Heel strike in our heavy-duty prosthetic foot lands on this spring: 2,944 N upward when a 150 kg user runs. A soft wedge may sit above it, but it must also survive without one.

Take the front end of the upper leaf's flat underside as datum. That face is 40 mm wide and rises rearward at 11.5 degrees. Two M6 screws, 20 mm apart and 14 mm behind the datum, come down through it, clamping with 5.3 kN each. Their nuts enter from below, with barrels 8.8 mm across.

The rear end rests in the sole's heel pocket, 117 mm behind the datum. The seat there is level, 10.4 mm below the datum, and takes an end 33 mm wide and 4.5 mm thick. The floor's push acts 113 mm behind the datum.

Expect sand and salt water. Quantity: 2,000 a year.

Two things can fail: the leaf where it comes free, and the screws that the heel load prises. So the top face lies flat on the upper leaf for 38 mm, which is 24 mm past the screws. From there the load's lever is about 76 mm: 2,944 × 0.076 = 224 N m. Over 24 mm that prises the pair with 9.3 kN, against 10.6 kN of clamp.

The leaf is carbon and epoxy, cured in a hot press on an arched tool. It is 5.5 mm thick at the screws, 6 mm where it comes free and 6.8 mm in the arch, because the underside is flatter than the top. Without the wedge, 224 N m gives about 930 MPa at 40 × 6 mm, below the 1,200 MPa that the laminate bears.

The end thins to 4.5 mm and narrows to 33 mm for the pocket. The 9 mm insert holes leave 0.1 mm all round for glue.

CAD program (build123d, mm):

```python
"""Heel spring.

X points to the outer side of the foot, Y to the heel, Z up from the floor. The brief's datum is JOINT's origin, at Y -69.2, Z 14.9.
"""

from build123d import *

SLOPE = 11.5  # the upper leaf's flat underside, which rises to the rear
ATTACHMENT_T = 6.5  # the upper leaf's thickness
FILM_T = 0.25  # a film on top of the upper leaf
INSTEP = Pos(0, -70.5, 21.5) * Rot(SLOPE, 0, 0)  # top of that film, at the upper leaf's front end
JOINT = INSTEP * Pos(0, 0, -FILM_T - ATTACHMENT_T)  # the brief's datum: front end of the upper leaf's underside, where the heel joint begins
LEAF_W = 40
LEAF_CORNER = 3
HEEL_T, HEEL_END_T, HEEL_END, HEEL_SEAT = 5.5, 4.5, 48, 4.5
HEEL_ARCH_R = 100  # its underside is flatter than its top: the leaf is thickest in the arch, and bears the heel's load with no wedge fitted too
HEEL_TIP = Pos(0, HEEL_END, 0) * Rot(-90, 0, 0)  # the heel spring's rear end; Z points out of it
HEEL_TAPER = [(-28, LEAF_W / 2), (-10, 16.5)]  # from that end, half width: it leaves room for thick cheeks on the sole
SCREW_X = 10
SCREW_Y = 14
INSERT_D = 9
ACROSS = 50  # reaches past both sides of the foot


def side(frame, y, z):
    """A point of a frame, in the foot's side view."""
    point = (frame * Pos(0, y, z)).position
    return point.Y, point.Z


def outline(corners):
    """A face with corners (u, v, radius); a radius of 0 stays sharp."""
    with BuildSketch() as sketch:
        with BuildLine():
            Polyline([c[:2] for c in corners], close=True)
        make_face()
        for u, v, radius in corners:
            if radius:
                fillet(sketch.vertices().sort_by_distance((u, v, 0))[0], radius)
    return sketch.sketch


def both_sides(half):
    """Corners of one half, followed by their mirror images."""
    return half + [(-x, y, radius) for x, y, radius in reversed(half)]


HEEL_TOP = [(*side(JOINT, 0, 0), 0), (*side(JOINT, 57, 0), 68), (34.5, HEEL_SEAT + HEEL_END_T, 33), (HEEL_END, HEEL_SEAT + HEEL_END_T, 0)]
HEEL_UNDERSIDE = [(*side(JOINT, 0, -HEEL_T), 0), (*side(JOINT, 54.5, -HEEL_T), HEEL_ARCH_R), (34, HEEL_SEAT, 38), (HEEL_END, HEEL_SEAT, 0)]


def leaf_profile(one_face, other_face):
    return Plane.YZ * outline(one_face + other_face[::-1])


def end_outline(frame, taper, corner=LEAF_CORNER):
    """A leaf's face, with its end at the frame's origin: full width up to the taper, narrower beyond it."""
    half = [(LEAF_W / 2, -200, 0), *[(width, z, 0) for z, width in taper], (taper[-1][1], 0, corner)]
    return frame * Plane.XZ.location * outline(both_sides(half))


def joint_outline():
    """Plan of the two leaves that end at the heel joint."""
    return JOINT * outline(both_sides([(LEAF_W / 2, 0, LEAF_CORNER), (LEAF_W / 2, 200, 0)]))


def screw_planes(z):
    return [JOINT * Pos(x, SCREW_Y, z) for x in (-SCREW_X, SCREW_X)]


with BuildPart() as leaf:
    extrude(leaf_profile(HEEL_TOP, HEEL_UNDERSIDE), LEAF_W / 2, both=True)
    extrude(joint_outline(), ACROSS, both=True, mode=Mode.INTERSECT)
    extrude(end_outline(HEEL_TIP, HEEL_TAPER, 0), ACROSS, both=True, mode=Mode.INTERSECT)
    with Locations(*screw_planes(0)):
        Hole(INSERT_D / 2, HEEL_T + 1)

result = leaf.part
```
